Under a microscope's stage plate a greased pinion runs along a rack, close to the user's fingers. This cover keeps fingers and dust off. x is right and y back from the optical axis, z up from the bench.

- It hangs from the plate's underside at z = 132 and travels with it. The plate is a hollow casting; its rim and two bosses for the cover's screws come down to that level. The bosses are 5.6 mm across, with M3 threads 6 mm deep, at x = 58.5, y = 14 and 51.7.
- Pinion: 13 mm across, z = 128 to 132, on an upright axis at x = 55, y = 29.5. Its 10 mm barrel continues downward and turns.
- Rack: fixed to the bed, so it slides past the cover by 21 mm. Its toothed edge is at x = 49.5, z = 128 to 131.5.
- A knob on the barrel has its top at z = 124.2 and mustn't rub.
- No load except a careless hand; the stage is wiped with 70% ethanol.
- 20,000 a year.

The cover is a shallow ABS tray, moulded with 1° of draft and walls of 1.6 mm. It has a floor and three sides. The fourth side, toward the rack, stays open at x = 50.3, so the rack passes 0.8 mm away over the whole travel.

The pinion reaches x = 55 + 6.5 = 61.5. The outer wall therefore starts at x = 62, which leaves just under 0.5 mm beside the teeth.

The floor's lower face is at z = 124.5, 0.3 mm above the knob. Its upper face is nearly 2 mm below the pinion.

A slot about 11.4 mm wide in the floor lets the barrel through with about 0.7 mm all round. It opens toward the rack like the tray itself, so the mould needs no slide.

Two M3 screws go up through posts that reach the plate. The posts take the clamping force, so that the thin floor isn't bent. They stand near the two ends, clear of the pinion.

Between each post and the tray's corner the cover is solid, up to the posts' height. A pocket there would be only 0.3 mm wide at the rear post, about 0.75 mm at the front one, and nearly 6 mm deep. Mould steel that thin would break off. The solid corners are up to 4.7 mm thick from screw hole to outside, about three times the wall, so they cool slowly and may sink a little on the outside. That costs some looks, but no fit.

The model, in FreeCAD:

```python
"""Control cover."""

import FreeCAD as App
import Part
from FreeCAD import Vector
from math import radians, tan

Z = Vector(0, 0, 1)
STAGE_REAR = 56
STAGE_Z = 132
POST = (55, 29.5)
COVER_Z = 124.5
COVER_TAPS = [(58.5, y) for y in (14, 51.7)]


def outline(u0, u1, v0, v1, z, r):
    """A rectangular wire with rounded corners at height z."""
    arcs = [
        Part.makeCircle(r, Vector(u, v, z), Z, angle, angle + 90)
        for u, v, angle in (
            (u1 - r, v1 - r, 0),
            (u0 + r, v1 - r, 90),
            (u0 + r, v0 + r, 180),
            (u1 - r, v0 + r, 270),
        )
    ]
    edges = []
    for a, b in zip(arcs, arcs[1:] + arcs[:1]):
        edges += [a, Part.makeLine(a.Vertexes[-1].Point, b.Vertexes[0].Point)]
    return Part.Wire(edges)


def block(u0, u1, v0, v1, start, end, r, draft):
    """A rounded block from start to end; it narrows by draft."""
    g = abs(end - start) * tan(radians(draft))
    return Part.makeLoft([
        outline(u0, u1, v0, v1, start, r),
        outline(u0 + g, u1 - g, v0 + g, v1 - g, end, r - g),
    ], True, True)


def rod(d, start, end, at, draft):
    """A cone down along z that narrows from start by draft."""
    h = start - end
    return Part.makeCone(d / 2, d / 2 - h * tan(radians(draft)), h, Vector(*at, start), -Z)


part = block(50.3, 63.6, 9, STAGE_REAR, STAGE_Z, COVER_Z, 1.5, 1)
part = part.cut(block(45, 62, 10.6, STAGE_REAR - 1.6, STAGE_Z, COVER_Z + 1.6, 0.8, 1))
# Solid corners behind the posts: pockets there would need mould steel too thin to last
corners = [Part.makeBox(3.8, 3.8, STAGE_Z - COVER_Z - 1, Vector(59, y, COVER_Z + 1)) for y in (9.8, 51.4)]
part = part.multiFuse([rod(7.6, STAGE_Z, COVER_Z + 1, at, -1) for at in COVER_TAPS] + corners).removeSplitter()
for at in COVER_TAPS:
    part = part.cut(rod(3.6, STAGE_Z, COVER_Z, at, 1))
part = part.cut(block(40, POST[0] + 5.8, POST[1] - 5.8, POST[1] + 5.8, STAGE_Z, COVER_Z, 5.5, 1))

result = part.removeSplitter()
Part.show(result)
```
